Design the facing for the sloping key panel of a benchtop robot. It gives the panel a clean dark surface round display and keys, and hides six fixing ends.

Datum: a point on the machine's centre line, 1.2 mm up the slope beyond the panel's upper edge, x to the right, y up the slope. The panel is flat and free from x -10 to 205 and y -61 to -3.
- Display opening: x 7 to 61, y -52 to -10.5, corners 0.5. The glass stands 0.5 mm proud of the panel.
- Twenty key openings, 11.1 x 10.6 mm, corners 1.3. Centres: x 101.5, 119.5, 132.5, 145.5, 158.5 and 176, each at y -16.5, -30.5 and -44.5; also x 86.5 at y -23.5 and -37.5. Keys are 10.5 x 10 mm and stand 1.5 mm proud.
- Flush fixing ends, 4.2 mm across: x 1.5, 72 and 186, at y -13.5 and -47.5.

Fingers and adhesive drips touch it daily. We need 300 a year.

This part only has to cover and look even, so it is adhesive PET film. I make it 0.5 mm thick, which brings it flush with the display glass and leaves no step to collect glue. The keys still stand 1 mm above it.

The outline is 191 x 51 mm, from x -2 to 189 and y -56.5 to -5.5, with 1 mm corners. That hides all six fixing ends; the tightest, at x 186, is covered by 0.9 mm beyond its edge.

The display window and the twenty key holes repeat the panel's openings exactly, so no painted edge shows and each key keeps 0.3 mm of play all round. The narrowest strip is between keys at 13 mm pitch: 13 - 11.1 = 1.9 mm.

At 300 a year the film is cut by laser, which makes all 21 openings and the outline in one run without a cutting die.

The model, in build123d:

```python
"""Keypad overlay."""

from build123d import *

KEYPAD_X, KEYPAD_Y, OVERLAY = (-2, 189), (-56.5, -5.5), 0.5
SCREEN_X, SCREEN_Y = (7, 61), (-52, -10.5)
KEY = (10.5, 10)
KEYS = [(x, y) for x in (101.5, 119.5, 132.5, 145.5, 158.5, 176) for y in (-16.5, -30.5, -44.5)] + [(86.5, -23.5), (86.5, -37.5)]
WORLD = Location()
UP = (0, 0, 1)
RIGHT = (1, 0, 0)
AFT = (0, 1, 0)
CUT = Mode.SUBTRACT


def outline(points):
    """A sketch through corners (a, b) or (a, b, radius)."""
    with BuildSketch() as sketch:
        with BuildLine():
            Polyline([p[:2] for p in points], close=True)
        make_face()
        for radius in {p[2] for p in points if len(p) > 2 and p[2]}:
            corners = [Vector(p[:2]) for p in points if p[2:] == (radius,)]
            fillet([v for v in sketch.vertices() if any((Vector(v) - c).length < 1e-6 for c in corners)], radius)
    return sketch.sketch


def prism(axis, shape, span, mode=Mode.ADD, frame=WORLD):
    """Extrudes a sketch or a list of corners along X (drawn in y, z), Y (in x, z) or Z (in x, y)."""
    way = Vector({"X": RIGHT, "Y": AFT, "Z": UP}[axis])
    start = frame * Pos(way * min(span))
    sketch = start * {"X": Plane.YZ, "Y": Plane.XZ, "Z": Plane.XY}[axis].location * (outline(shape) if isinstance(shape, list) else shape)
    extrude(sketch, abs(span[1] - span[0]), dir=(start * Pos(way)).position - start.position, mode=mode)


def rect(a, b, radius=0):
    return [(a[0], b[0], radius), (a[1], b[0], radius), (a[1], b[1], radius), (a[0], b[1], radius)]


def windows(centres, size, radius):
    """A sketch of like rounded rectangles."""
    with BuildSketch() as sketch:
        with Locations(*centres):
            RectangleRounded(*size, radius)
    return sketch.sketch


with BuildPart() as overlay:
    prism("Z", rect(KEYPAD_X, KEYPAD_Y, 1), (0, OVERLAY))
    prism("Z", rect(SCREEN_X, SCREEN_Y, 0.5), (0, OVERLAY), CUT)
    prism("Z", windows(KEYS, (KEY[0] + 0.6, KEY[1] + 0.6), 1.3), (0, OVERLAY), CUT)

result = overlay.part
```
